- The part that six pipettes stand in, and that a fingertip pushes to turn the carousel.
- Datum: the sleeve's shoulder, on which its hub rests.
- Sleeve: a spigot rises 10.5 mm from the shoulder, 16.9 mm across, tapering 0.5° a side, with slots at least 2.2 mm wide for driving ribs every 60° outside 7.2 mm radius. Two spring arms have barbs 17.28 mm across; their 45° backs start at 9 mm.
- A fixed 25 mm ball sits above, its 15 mm flat underside at 11.7 mm. Keep 1 mm clear in height.
- Pipettes, 150 g each: handle up to 40 mm wide, shoulder at least 28 mm, neck 15 to 21 mm, shaft 6 to 12 mm. They go in from the side, then down.
- Notches 42 mm below the datum hold the shafts about 43 mm from the axis, in line with the slots.
- Abuse: 50 N down on the edge.
- Room: 170 mm across.
- Wanted in several colours; wiped with ethanol and dilute bleach. 10,000 a year.

Each pipette gets a 22 mm pocket behind a 13 mm throat: the shaft passes, the lowered neck doesn't. Pocket centres sit 50.5 mm from the axis and equally far apart, which leaves 10.5 mm between the widest handles. The disc becomes 136 mm across.

The shafts are held further in, so pipettes lean outward. The crown slopes about 11° at the pockets, and the shoulders bed on it with that lean. Pocket edges are rounded to 2 mm.

The 50 N push decides material and web. Tinted polycarbonate yields near 60 MPa. The web swells toward the hub and is 4.4 mm thick where the 2.5 mm root fillet begins. Over a 26 mm strip there, 50 × 55 / 84 = 33 MPa.

It is moulded as a shell with a turned-down rim, gated on the hub's collar, which bears nothing. Six ribs in the bore drive it, and a step 9 mm up catches the barbs.

CAD program (FreeCAD, mm):

```python
"""Upper disc; z = 0 is the top of its raised centre, 11 mm above the sleeve's shoulder."""

from math import atan2, degrees, radians, sqrt, tan

import FreeCAD as App
import Part
from FreeCAD import Vector

PLACES = 6
DRAFT = 0.5
UPPER_D, UPPER_CENTRE_D, UPPER_DROP, UPPER_DEPTH = 136, 67, 7, 11
POCKET_D, POCKET_CIRCLE, THROAT, HORN_R = 22, 101, 13, 3.5
EDGE_R = 2
SKIRT_DRAFT = 2
CENTRE_STEP, CENTRE_BEVEL = 0.6, 30
SKIRT_WALL, INNER_R = 2.2, 0.7
UPPER_WALL, UPPER_SWELL, UPPER_ROOT_R = 3, 1, 2.5  # the loaded web swells toward its hub
HUB_D, HUB_BORE, HUB_L, COLLAR_H = 21, 17, 12, 1
HUB_MOUTH = 17.5  # the barbs catch on the step from bore to mouth
KEY_W, KEY_H, KEY_SETBACK = 2, 1.2, 3
HUB_END, KEY_TOP, KEY_CREST = COLLAR_H - HUB_L, COLLAR_H - KEY_SETBACK, HUB_BORE / 2 - KEY_H
SEAT_L = HUB_L - KEY_SETBACK
SEAT_END_D = HUB_BORE - 2 * SEAT_L * tan(radians(DRAFT))
LEAD_IN = 0.3

AXIS = Vector(0, 0, 1)


def taper(length, angle=DRAFT):
    """What a drafted wall takes off a diameter."""
    return 2 * length * tan(radians(angle))


def drafted(section, inset, z, height, angle):
    """A prism that stands at height z and narrows upward by the angle."""
    top_inset = inset + height * tan(radians(angle))
    return Part.makeLoft([section(inset, z), section(top_inset, z + height)], True, True)


def turned(*points):
    """A solid of revolution through (diameter, z) points."""
    corners = [Vector(d / 2, 0, z) for d, z in points]
    profile = Part.Face(Part.makePolygon(corners + corners[:1]))
    return profile.revolve(Vector(0, 0, 0), AXIS, 360)


def upper_outline(inset, z):
    """Six pockets for pipette necks up to 21 mm, each behind a throat."""
    rim_r, pocket_r, horn_r = UPPER_D / 2 - inset, POCKET_D / 2 + inset, HORN_R - inset
    pocket = Vector(POCKET_CIRCLE / 2, 0, 0)

    # centres of the two roundings on one side of the throat
    y = THROAT / 2 + HORN_R
    outer = Vector(sqrt((UPPER_D / 2 - HORN_R) ** 2 - y**2), y, 0)
    inner = Vector(pocket.x + sqrt((POCKET_D / 2 + HORN_R) ** 2 - y**2), y, 0)

    to_throat = Vector(0, -1, 0)
    to_pocket = (pocket - inner).normalize()
    to_rim = Vector(outer).normalize()
    side = [
        inner + to_pocket * horn_r,
        inner + (to_pocket + to_throat).normalize() * horn_r,
        inner + to_throat * horn_r,
        outer + to_throat * horn_r,
        outer + (to_throat + to_rim).normalize() * horn_r,
        outer + to_rim * horn_r,
    ]
    other_side = [Vector(p.x, -p.y, 0) for p in reversed(side)]
    pocket_bottom = Vector(pocket.x - pocket_r, 0, 0)
    rim_middle = App.Rotation(AXIS, 180 / PLACES).multVec(Vector(rim_r, 0, 0))
    place = other_side + [pocket_bottom] + side + [rim_middle]

    points = []
    for i in range(PLACES):
        turn = App.Rotation(AXIS, i * 360 / PLACES)
        points += [turn.multVec(p) + Vector(0, 0, z) for p in place]
    points.append(points[0])

    edges = []
    for i in range(PLACES):
        p = points[i * len(place):(i + 1) * len(place) + 1]
        edges += [
            Part.Arc(p[0], p[1], p[2]).toShape(),
            Part.LineSegment(p[2], p[3]).toShape(),
            Part.Arc(p[3], p[4], p[5]).toShape(),
            Part.Arc(p[5], p[6], p[7]).toShape(),
            Part.Arc(p[7], p[8], p[9]).toShape(),
            Part.LineSegment(p[9], p[10]).toShape(),
            Part.Arc(p[10], p[11], p[12]).toShape(),
            Part.Arc(p[12], p[13], p[14]).toShape(),
        ]
    return Part.Wire(edges)


def crowned(outline, outline_inset, d, centre_d, drop, depth, inset, edge_r):
    """An outline with drafted sides and a rounded edge, under a spherical crown with a flat top."""
    fall = drop - CENTRE_STEP
    below = ((d**2 - centre_d**2) / 4 - fall**2) / (2 * fall)
    body = drafted(outline, outline_inset, -depth, depth + drop, SKIRT_DRAFT)
    sphere = Part.makeSphere(sqrt(below**2 + centre_d**2 / 4) - inset)
    sphere.rotate(Vector(0, 0, 0), Vector(0, 1, 0), 90)  # keeps the seam and the poles off the crown
    sphere.translate(Vector(0, 0, -CENTRE_STEP - below))
    body = body.common(sphere).Solids[0]
    crown = [f for f in body.Faces if isinstance(f.Surface, Part.Sphere)][0]
    body = body.makeFillet(edge_r, crown.Edges)
    above = Part.makeBox(2 * d, 2 * d, 2 * drop, Vector(-d, -d, -CENTRE_STEP - inset))
    return body.cut(above)


def hub_bore():
    """From its entry at z = 0: the spigot's seat, a 45 degree step for the barbs, and the mouth."""
    mouth = HUB_MOUTH + taper(KEY_SETBACK)
    return turned((0, 0), (HUB_BORE + 2 * LEAD_IN, 0), (HUB_BORE - taper(LEAD_IN), LEAD_IN), (SEAT_END_D, SEAT_L),
                  (HUB_MOUTH, SEAT_L + (HUB_MOUTH - SEAT_END_D) / 2), (mouth, HUB_L - LEAD_IN),
                  (mouth + 2 * LEAD_IN, HUB_L), (0, HUB_L))


def hub_key():
    """It widens away from the entry, as its keyway does."""
    start = HUB_END + LEAD_IN
    low, high = taper(start - HUB_END) / 2, taper(KEY_TOP - HUB_END) / 2
    back = KEY_CREST + 2 * KEY_H
    key = Part.makeWedge(KEY_CREST - low, start, -KEY_W / 2 - low, -KEY_W / 2 - high, KEY_CREST - high,
                         back + low, KEY_TOP, KEY_W / 2 + low, KEY_W / 2 + high, back + high)
    return key.rotated(Vector(0, 0, 0), Vector(1, 0, 0), 90)  # a wedge narrows along y


def make_disc(outline, crown, wall, root_r, swell):
    """A shell with a turned-down rim and a keyed hub; the spigot enters the hub from below."""
    underside = -CENTRE_STEP - wall
    centre_d = crown[1]
    disc = crowned(outline, 0, *crown, 0, EDGE_R)
    disc = disc.cut(crowned(outline, SKIRT_WALL, *crown, wall, INNER_R))

    # the raised centre starts its seam where the edge of the flat top starts
    flat_edge = [e for e in disc.Edges
                 if isinstance(e.Curve, Part.Circle)
                 and abs(e.Curve.Radius - centre_d / 2) < 0.01
                 and abs(e.Curve.Center.z + CENTRE_STEP) < 0.01][0]
    start = flat_edge.Vertexes[0].Point
    centre = Part.makeCone(centre_d / 2, (centre_d - taper(CENTRE_STEP, CENTRE_BEVEL)) / 2, CENTRE_STEP,
                           Vector(0, 0, -CENTRE_STEP))
    centre.rotate(Vector(0, 0, 0), AXIS, degrees(atan2(start.y, start.x)))

    web = Part.makeCone(HUB_BORE / 2, (centre_d - wall) / 2, swell, Vector(0, 0, underside - swell))
    hub = Part.makeCone((HUB_D - taper(HUB_L)) / 2, HUB_D / 2, HUB_L, Vector(0, 0, HUB_END))
    disc = disc.fuse(centre).fuse(web).fuse(hub)

    # the root, where the hub meets the swollen web
    root = [e for e in disc.Edges
            if isinstance(e.Curve, Part.Circle)
            and abs(e.Curve.Radius - HUB_D / 2) < 0.5
            and underside - swell < e.Curve.Center.z < underside]
    disc = disc.makeFillet(root_r, root)

    disc = disc.cut(hub_bore().translated(Vector(0, 0, HUB_END)))
    key = hub_key()
    keys = [key.rotated(Vector(0, 0, 0), AXIS, i * 360 / PLACES) for i in range(PLACES)]
    return disc.multiFuse(keys)


result = make_disc(upper_outline, (UPPER_D, UPPER_CENTRE_D, UPPER_DROP, UPPER_DEPTH),
                   UPPER_WALL, UPPER_ROOT_R, UPPER_SWELL)
Part.show(result)
```
